This is the contrasting panel on the bonnet of a robotic mower's shell. It dresses the area round the control bay and hides the shell's fixing cups.

Datum: the ground under the middle of the rear axle; x across, y to the tail, z up; mm.

- The shell's outer skin is supplied as a surface. Under the panel it is sunk by 1.0, to whatever outline is chosen.
- Seven cups in the shell open upward, with floors at (0, -411, 203), (±100, -372, 191), (±111, -262, 205) and (±120, -150, 220). Bore 8.4 at the floor, widening upward; floor 2.5 thick with a 4.4 hole.
- Keep clear of the bay's opening (|x| < 56 at y = -257, 81 at y = -146) and of the charging mouth (|x| < 56, below z = 199).
- Keep clear too of the raised lands beside the bay (|x| < 89 behind y = -151, and < 97 behind y = -144) and of the wheel arches, which rise from the skin behind about y = -110 at |x| = 120 and y = -122 at |x| = 146.
- Room: y = -460 to -105, |x| up to 150, z above 175.
- No visible fixings, no rattle; full sun and rain.
- 30,000 a year.

Seven cups spread round the bay suggest one U-shaped panel: a band across the nose above the charging mouth, and an arm back along each side. One piece keeps the two sides in line.

ASA holds its colour in sunlight without paint, and injection moulding follows the supplied skin on both faces. The panel is 2 mm thick. It stands 1.2 mm proud of the skin and reaches 0.8 mm into the 1 mm recess, so 0.2 mm stays free beneath and the bosses set its height. The proud edge also hides small differences in level that a flush joint would show.

A boss drops into each cup, 7.4 mm across at its foot, which leaves 0.5 mm all round. Its 3.1 mm pilot takes a 3.9 mm screw from inside the shell. With a 13 mm screw through the 2.5 mm floor, 10.5 mm are left for the boss, and the tip stays under the visible skin.

A boss's wall is 2.4 mm thick where it meets the panel, 1.2 times the panel's own 2 mm; about 0.6 times, or 1.2 mm, keeps a visible face free of sink marks. On a plain 2 mm panel, seven dimples would show where the screws are. A 1.2 mm wall round the pilot would split under a 3.9 mm screw, so the panel gives way instead: it is thinned from beneath to 1.4 mm, over each pilot and in a ring 2 mm wide round each boss. The largest ball that fits into the plastic at a boss's root shrinks from 2.7 to 2.4 mm; a 1.2 mm wall on the plain panel would give 2.2 mm. The visible face has a fine texture, which hides the slight sink that is left.

CAD program (CadQuery, mm):

```python
"""Trim."""

import math
import cadquery as cq

CORE_DRAFT = 0.6
BOSS_D = 8.4
PILOT_D = 3.1
RIM_Z = 78
BEAD_H, BEAD_OUT = 8, 1.4
STATIONS = [
    (0, (0, -486), (0, -479, 117), (0, -475, 121), (0, -470, 123), (0, -455, 180), (0, -448, 201), (0, -432, 213), (0, -388, 218), (0, -245, 232)),
    (12, (49, -484), (48, -477, 117), (47, -473, 121), (46, -468, 123), (57, -453, 180), (54, -446, 201), (46, -429, 212), (45, -386, 217), (45, -245, 232)),
    (10, (78, -480), (76, -474, 98), (73, -471, 102), (72, -461, 105), (69, -446, 179), (68, -438, 195), (62, -423, 206), (52, -384, 217), (52, -245, 235)),
    (14, (104, -474), (100, -470, 91), (110, -455, 105), (110, -439, 107), (109, -425, 164), (110, -417, 181), (102, -404, 196), (62, -381, 216), (55, -238, 235)),
    (8, (149, -456), (146, -452, 91), (133, -442, 106), (126, -422, 142), (122, -415, 165), (122, -408, 179), (112, -397, 194), (69, -375, 216), (57, -228, 236)),
    (30, (173, -434), (167, -426, 100), (151, -420, 124), (138, -408, 153), (129, -402, 172), (126, -400, 180), (117, -390, 194), (73, -366, 216), (58, -218, 237)),
    (8, (177, -396), (159, -392, 149), (150, -391, 158), (141, -390, 167), (132, -389, 175), (130, -388, 181), (121, -380, 194), (76, -354, 218), (60, -206, 238)),
    (14, (181, -275), (161, -273, 164), (149, -264, 177), (144, -260, 182), (140, -259, 188), (138, -258, 199), (131, -258, 212), (86, -256, 228), (63, -180, 240)),
    (14, (183, -207), (177, -210, 110), (153, -189, 124), (148, -187, 193), (143, -186, 200), (142, -186, 211), (135, -186, 223), (92, -186, 236), (66, -150, 243)),
    (12, (185, -110), (180, -112, 109), (155, -110, 122), (151, -110, 203), (147, -110, 213), (146, -110, 223), (139, -110, 234), (96, -110, 243), (70, -105, 247)),
    (40, (172, -40), (167, -40, 106), (153, -40, 121), (150, -40, 203), (147, -40, 214), (146, -40, 224), (138, -40, 237), (97, -40, 246), (72, -40, 248)),
    (30, (150, 62), (146, 60, 110), (144, 58, 130), (141, 54, 190), (139, 52, 205), (137, 50, 218), (128, 46, 231), (92, 40, 241), (70, 8, 245)),
    # the tail
    (60, (142, 126), (138, 122, 110), (137, 121, 130), (133, 117, 170), (129, 108, 190), (125, 94, 207), (116, 68, 228), (85, 48, 240), (62, 14, 245)),
    (60, (82, 133), (81, 129, 110), (80, 128, 130), (78, 125, 170), (76, 115, 191), (74, 101, 209), (68, 74, 230), (54, 50, 241), (40, 16, 245)),
    (0, (0, 134), (0, 130, 110), (0, 129, 130), (0, 126, 170), (0, 116, 191), (0, 102, 209), (0, 75, 230), (0, 51, 241), (0, 16, 245)),
]
CREASE_BLENDS = (1, 2.5, 2, 2.5, 4, 3, 4, 14, 3)  # wall foot, then the creases above
CROWN = (-30, 240)  # shift in y, and z, of the edge where the skin closes inside the bay's opening
TRIM = [(30, -433, 12), (46, -439, 4), (54, -462, 0), (170, -462, 0), (170, -139, 0), (104, -112, 3), (94, -162, 6), (99, -190, 8), (87, -280, 300), (72, -388, 18), (30, -395, 100)]
TRIM_SIDE_EDGE = ((-392, 180), (-122, 221))  # (y, z)
TRIM_NOSE_EDGE = ((54, 202), (116, 181))  # (x, z)
TRIM_SEAT = 1
TRIM_PROUD = 1.2
TRIM_THIN = (11.8, 1.4)  # diameter and thickness of the thinned panel at each boss, against sink marks
TRIM_SCREWS = [(0, -411, 203), (100, -372, 191), (111, -262, 205), (120, -150, 220)]  # boss ends


def whole(half):
    """A symmetric plan or pattern from its +x half."""
    return [*half, *((-p[0], *p[1:]) for p in reversed(half) if p[0])]


def outline(corners, z):
    """The wire at z round a plan with rounded corners (x, y, radius)."""
    points, arcs = [cq.Vector(c[0], c[1]) for c in corners], []
    for k, (p, corner) in enumerate(zip(points, corners)):
        a, b = (p - points[k - 1]).normalized(), (points[(k + 1) % len(points)] - p).normalized()
        r, turn = corner[2], a.getAngle(b)
        back, bulge = r * math.tan(turn / 2), r / math.cos(turn / 2) - r
        arcs.append((p - a * back, p + (b - a).normalized() * bulge, p + b * back) if r else (p,))
    plan = cq.Workplane("XY", origin=(0, 0, z)).moveTo(arcs[-1][-1].x, arcs[-1][-1].y)
    for arc in arcs:
        plan = plan.lineTo(arc[0].x, arc[0].y)
        if arc[1:]:
            plan = plan.threePointArc((arc[1].x, arc[1].y), (arc[2].x, arc[2].y))
    return plan.close()


def pin(d, z0, z1, draft=CORE_DRAFT, at=(0, 0)):
    """A boss or core pin of diameter d at z0 that narrows by its draft up to z1."""
    height = z1 - z0
    return cq.Solid.makeCone(d / 2, d / 2 - height * math.tan(math.radians(draft)), height, cq.Vector(*at, z0), cq.Vector(0, 0, 1))


def mirrored(half):
    """The whole of a solid that ends on the plane of symmetry."""
    faces = [f for f in half.Faces() if abs(f.Center().x) > 1e-3]
    return cq.Solid.makeSolid(cq.Shell.makeShell([*faces, *(f.mirror("YZ") for f in faces)])).fix()


def toward(a, b, far, most=0.45):
    return a + (b - a) * min(far / (b - a).Length, most)


def sunk(net, depth):
    """The net moved inward by depth."""
    def facet(i, j):
        return (net[i + 1][j + 1] - net[i][j]).cross(net[i + 1][j] - net[i][j + 1]).normalized()

    def moved(i, j):
        near = [facet(p, q) for p in (i - 1, i) for q in (j - 1, j) if 0 <= p < len(net) - 1 and 0 <= q < len(net[0]) - 1]
        way = sum(near, cq.Vector()).normalized()
        return net[i][j] - way * (depth * len(near) / sum(n.dot(way) for n in near))

    return [[moved(i, j) for j in range(len(row))] for i, row in enumerate(net)]


def blended(row, blends):
    points = []
    for j, (p, r) in enumerate(zip(row, blends)):
        points += [toward(p, row[j - 1], r, 1 / 3), p, toward(p, row[j + 1], r, 1 / 3)] if r else [p]
    return points


def crease(points, guide):
    """A cubic spline on these poles, with its knots spaced like the guide's points."""
    run = [0.0]
    for a, b in zip(guide, guide[1:]):
        run.append(run[-1] + math.sqrt((b - a).Length))
    inner = [sum(run[k:k + 3]) / 3 / run[-1] for k in range(1, len(run) - 3)]
    t = [0.0] * 4 + inner + [1.0] * 4

    def between(a, b, k0, k1, u):
        return a + (b - a) * ((u - t[k0]) / (t[k1] - t[k0]))

    # the spline's points at its knots, and its slopes at both ends, define it
    through = [points[0]]
    for m in range(4, len(points)):
        a = between(points[m - 3], points[m - 2], m - 2, m + 1, t[m])
        b = between(points[m - 2], points[m - 1], m - 1, m + 2, t[m])
        through.append(between(a, b, m - 1, m + 1, t[m]))
    through.append(points[-1])
    slopes = [(points[1] - points[0]) * (3 / inner[0]), (points[-1] - points[-2]) * (3 / (1 - inner[-1]))]
    return cq.Edge.makeSpline(through, tangents=slopes, parameters=[0.0, *inner, 1.0], scale=False)


def lofted(creases):
    """The face through two or three creases."""
    if len(creases) == 2:
        return cq.Face.makeRuledSurface(*creases)
    return cq.Solid.makeLoft([cq.Wire.assembleEdges([c]) for c in creases]).Faces()[0]


def skin(net, along, across):
    """Faces lofted from crease to crease, and the first and last crease."""
    rows = [blended(row, along) for row in net]
    guide = rows[len(rows) // 2]
    bands, last = [], rows[0]
    for below, row, above, r in zip(rows, rows[1:], rows[2:], across):
        reach = [min(r, 0.45 * (a - p).Length, 0.45 * (b - p).Length) for b, p, a in zip(below, row, above)]
        start, end = ([toward(p, q, s) for p, q, s in zip(row, side, reach)] for side in (below, above))
        bands += [(last, start), (start, [(a + b + p * 2) * 0.25 for a, p, b in zip(start, row, end)], end)]
        last = end
    bands.append((last, rows[-1]))
    faces = [lofted([crease(c, guide) for c in band]) for band in bands]
    return faces, crease(rows[0], guide), crease(rows[-1], guide)


def closed(faces, ends):
    """The solid under a skin, shut by flat faces at its ends and on the plane of symmetry."""
    caps = [cq.Wire.assembleEdges([e, cq.Edge.makeLine(e.endPoint(), e.startPoint())]) for e in ends]
    faces = [*faces, *(cq.Face.makeFromWires(w) for w in caps)]
    rim = [e for face in faces for e in face.Edges() if all(abs(p.x) < 1e-3 for p in e.positions([0, 0.5, 1]))]
    side = cq.Face.makeFromWires(cq.Wire.combine(rim, 1e-6)[0])
    return cq.Solid.makeSolid(cq.Shell.makeShell([*faces, side])).fix()


STATION_BLENDS = [0, 0, *(s[0] for s in STATIONS[1:-1]), 0, 0]


def squared(row):
    """The row with its ends square to the plane of symmetry."""
    (a, b), (c, d) = row[:2], row[-2:]
    return [cq.Vector(0, a.y, a.z), cq.Vector(b.x / 3, a.y, a.z), *row[1:-1], cq.Vector(c.x / 3, d.y, d.z), cq.Vector(0, d.y, d.z)]


def rim_row(inset, z):
    points = [cq.Vector(*s[1]) for s in STATIONS]
    around = [cq.Vector(-points[1].x, points[1].y), *points, cq.Vector(-points[-2].x, points[-2].y)]
    along = [(p - a).normalized() + (b - p).normalized() for a, p, b in zip(around, points, around[2:])]
    return [p + cq.Vector(0, 0, 1).cross(t).normalized() * inset + cq.Vector(0, 0, z) for p, t in zip(points, along)]


def hull(depth):
    """The +x half of what lies deeper than depth under the body's skin."""
    creases = [[cq.Vector(*s[k]) for s in STATIONS] for k in range(2, len(STATIONS[0]))]
    crown = [cq.Vector(p.x / 3, p.y * 0.7 + CROWN[0], CROWN[1]) for p in creases[-1]]
    net = sunk([rim_row(BEAD_OUT, RIM_Z), rim_row(BEAD_OUT + 0.5, RIM_Z + BEAD_H + 2), *creases, crown], depth)
    net[0], net[-1] = ([cq.Vector(p.x, p.y, z - depth) for p in row] for row, z in ((net[0], RIM_Z), (net[-1], CROWN[1])))
    faces, *ends = skin([squared(row) for row in net], STATION_BLENDS, CREASE_BLENDS)
    return closed(faces, ends)


def over_trim_edge():
    """All that lies higher than the trim's outer edge."""
    (y0, z0), (y1, z1) = TRIM_SIDE_EDGE
    (x0, h0), (x1, h1) = TRIM_NOSE_EDGE
    side = [(y, z0 + (z1 - z0) * (y - y0) / (y1 - y0)) for y in (-510, -70)]
    nose = [(x0, h0), (x1, h1), (220, h1), (220, 300)]
    side_view = cq.Workplane("YZ").polyline([*side, (-70, 310), (-510, 310)]).close().extrude(230)
    front_view = cq.Workplane("XZ").workplane(offset=60).polyline(whole(nose)).close().extrude(460)
    return side_view.intersect(front_view)


def trim_zone():
    """All that lies over the +x half of the trim's outline."""
    return outline(whole(TRIM), 150).extrude(120).intersect(over_trim_edge())


def screw_boss(x, y, z, depth=34):
    """A boss that hangs from a skin down to z, with the pilot hole for a screw from below."""
    return pin(BOSS_D - 1, z, z + 80, -CORE_DRAFT, (x, y)).cut(pin(PILOT_D, z, z + depth, at=(x, y)))


def trim_room():
    thin = hull(TRIM_THIN[1] - TRIM_PROUD)
    thinned = [pin(TRIM_THIN[0], z + 4, z + 34, at=(x, y)).intersect(thin) for x, y, z in TRIM_SCREWS]
    return hull(TRIM_SEAT - 0.2).fuse(*thinned).cut(*(screw_boss(*at) for at in TRIM_SCREWS))  # bosses


half = (
    trim_zone()
    .intersect(cq.Workplane(obj=hull(-TRIM_PROUD)), clean=False)
    .cut(cq.Workplane(obj=trim_room()), clean=False)
)

result = cq.Workplane(obj=mirrored(half.val()))
```
